A rover's gearmotor hangs from a bracket on its inner side, and this pad fills the 2 mm gap between the gearbox's top and the floor above, so that the floor helps to bear the wheel's load. The gearbox is 18.8 mm wide; measured from the wheel's axis, its flat top runs from 26.3 mm ahead to 6.3 mm behind, where the corner rounds off, and a screw head 5.7 mm across and 1.65 mm high hangs from the floor 18 mm ahead, close to the outer side. A tab of the screwed-on side wall comes through the floor, flush with its underside, from the axis to 10 mm behind and over the outer 5 mm of the gearbox's width. The wheel stands 30 mm outward of the gearbox's middle and normally brings 3 N, at worst the whole 10.8 N of the rover, indoors; two pads are used a year.

The gap is 2 mm, so I cut the pad from 2 mm rubber sheet. Rubber takes up small errors in gearbox and bracket, since the gearbox can be pushed up against it before its screws are drawn tight. A hard shim would either rattle or force the gearbox out of line.

The pad is 18 mm long and 17 mm wide. It runs from 13 mm ahead of the axis to 5 mm behind, so it stays about 2 mm clear of the screw head and ends before the rounded corner. Across, it keeps 0.9 mm inside each face of the gearbox. The wheel stands 43.3 mm outward of the bracket's middle and the pad 13.4 mm, so 10.8 N at the wheel presses the pad with at most 10.8 x 43.3 / 13.4 = 35 N. That is 35 / (18 x 17) = 0.11 MPa, which hardly squeezes it.

The corners are rounded by 2 mm. Glue on the floor's side holds the pad while the gearbox goes in, and the gearbox comes away freely for repair. The pad's outer rear corner lies on the wall's tab, over 5 x 4.1 mm; a corner of 7 x 6 mm stays free of glue there, so that the wall still comes off.

CAD program (CadQuery, mm):

```python
"""Motor pad. The origin is the middle of its glued face, 4 mm ahead of the wheel's axis; x points to the rover's rear, z down to the gearbox."""

import cadquery as cq

PAD_GAP = 2  # between gearbox and floor, for the wall screw's head
PAD = (18, 17, PAD_GAP)  # the gearbox is pushed up against it before its screws are drawn tight

pad = (
    cq.Workplane("XY")
    .box(*PAD, centered=(True, True, False))
    .edges("|Z")
    .fillet(2)
)

result = pad
```
